- Closes a sensor opening in the floor of a float's equipment bay when no sensor is fitted.
- Datum: centre of the opening, on the floor's top face. The opening is 85 mm across, and the plastic floor is 3.5 mm thick.
- Six M5 screws on a 106 mm circle, the first 30° from the float's centreline. The same holes take the sensor's flange.
- The bay floods at sea, with up to about 55 litres standing 140 mm deep, and must drain through here when the float is lifted.
- Breaking seas press on it with about 5 kPa from below.
- Salt water for six months at a time; crews take it off with a hand tool.
- Nearest neighbours: an enclosure 120 mm aft of the centre, bay walls about 120 mm to each side.
- 30 a year.

This is a cover that must come off easily after months in the sea. Acetal doesn't corrode, so I rout a plain disc from 8 mm acetal sheet, with all its holes in the same set-up.

The disc is 130 mm across. That leaves 12 mm from the screw circle to the edge and overlaps the 85 mm opening by 22.5 mm all round. The six 5.5 mm holes repeat the sensor's pattern. A 40 mm hole in the middle drains the bay. Under 140 mm of water it passes 0.6 x 1257 mm² x 1.66 m/s, or 1.25 litres a second, and on average half of that. So 55 litres take about a minute and a half. A seventh 5.5 mm hole would pass only 0.024 litres a second at first and take well over an hour, and the float would come up with about 55 kg of water in it. The last 8 mm of water lies below the hole's mouth and only seeps out under the disc.

Strength decides nothing: 5 kPa over the screw circle stresses the sheet by less than 1 MPa. There is no seal, because water stands on both sides.

The part in build123d (millimetres):

```python
"""Well blank."""

import math
from typing import NamedTuple
from build123d import *

DOWN = (0, 0, -1)
COARSE = {3: 0.5, 4: 0.7, 5: 0.8, 6: 1, 8: 1.25, 10: 1.5, 12: 1.75, 16: 2, 20: 2.5}
CLEAR = {3: 3.4, 4: 4.5, 5: 5.5, 6: 6.6, 8: 9, 10: 11, 12: 13.5, 16: 16.5, 24: 24.5}


class Holes(NamedTuple):
    """Like holes: their mouths, the way in, diameter and depth. kind: drill, ream or tap."""

    at: list
    way: tuple
    d: float
    depth: float
    kind: str = "drill"
    blind: bool = False
    fine: float = 0  # pitch of a fine thread
    lead: float = 0

    @property
    def pitch(self):
        return self.fine or COARSE[self.d]

    @property
    def pilot(self):
        return round(self.d - self.pitch + 0.01, 1) if self.kind == "tap" else self.d - 0.25 * (self.kind == "ream")

    @property
    def pilot_depth(self):
        return self.depth + (2.5 * self.pitch if self.blind and self.kind == "tap" else 0)


def on(z, spots):
    return [(x, y, z) for x, y in spots]


BLANK_D, BLANK_T, BLANK_PCD = 130, 8, 106
BLANK_SCREWS = [(BLANK_PCD / 2 * math.cos(math.radians(a)), BLANK_PCD / 2 * math.sin(math.radians(a))) for a in range(30, 360, 60)]
BLANK_HOLES = Holes(on(BLANK_T, BLANK_SCREWS), DOWN, CLEAR[5], BLANK_T)
BLANK_DRAIN = Holes([(0, 0, BLANK_T)], DOWN, 40, BLANK_T)  # it drains the bay in about a minute and a half


def outline(points):
    """A face through these corners; a third number rounds the corner."""
    runs = []
    for k, (x, y, *r) in enumerate(points):
        corner = Vector(x, y)
        a, b = ((Vector(*points[j % len(points)][:2]) - corner).normalized() for j in (k - 1, k + 1))
        if not r or not r[0]:
            runs.append([corner])
            continue
        half = math.radians(a.get_angle(b)) / 2
        reach, crown = r[0] / math.tan(half), r[0] / math.sin(half) - r[0]
        runs.append([corner + a * reach, corner + (a + b).normalized() * crown, corner + b * reach])
    edges = [Edge.make_three_point_arc(*run) for run in runs if len(run) == 3]
    edges += [Edge.make_line(a[-1], b[0]) for a, b in zip(runs, runs[1:] + runs[:1]) if (a[-1] - b[0]).length > 1e-6]
    face = Face(Wire(edges))
    return face if face.normal_at().Z > 0 else -face


def disc(d, x=0, y=0):
    return Face(Wire.make_circle(d / 2, Plane((x, y, 0))))


def raise_(sketch, lo, hi, plane=Plane.XY, mode=Mode.ADD):
    """Extrudes a sketch, or several, from lo to hi along the plane's normal."""
    faces = sketch if isinstance(sketch, list) else [sketch]
    extrude([plane.offset(lo) * face for face in faces], hi - lo, dir=plane.z_dir, mode=mode)


def drill(*tables):
    for holes in tables:
        r, depth = holes.d / 2, holes.depth
        profile = [(r + holes.lead, 0), (r, holes.lead)] if holes.lead else [(r, 0)]
        profile += [(r, depth)]
        if holes.pilot_depth > depth:
            profile += [(holes.pilot / 2, depth), (holes.pilot / 2, holes.pilot_depth)]
        tip = holes.pilot_depth + 0.3 * holes.pilot * holes.blind
        tool = Solid.revolve(Plane.XZ * outline([*profile, (0, tip), (0, 0)]), 360, Axis.Z)
        add([Plane(at, z_dir=holes.way) * tool for at in holes.at], mode=Mode.SUBTRACT)


with BuildPart() as blank:
    raise_(disc(BLANK_D), 0, BLANK_T)
    drill(BLANK_HOLES, BLANK_DRAIN)

result = blank.part
```
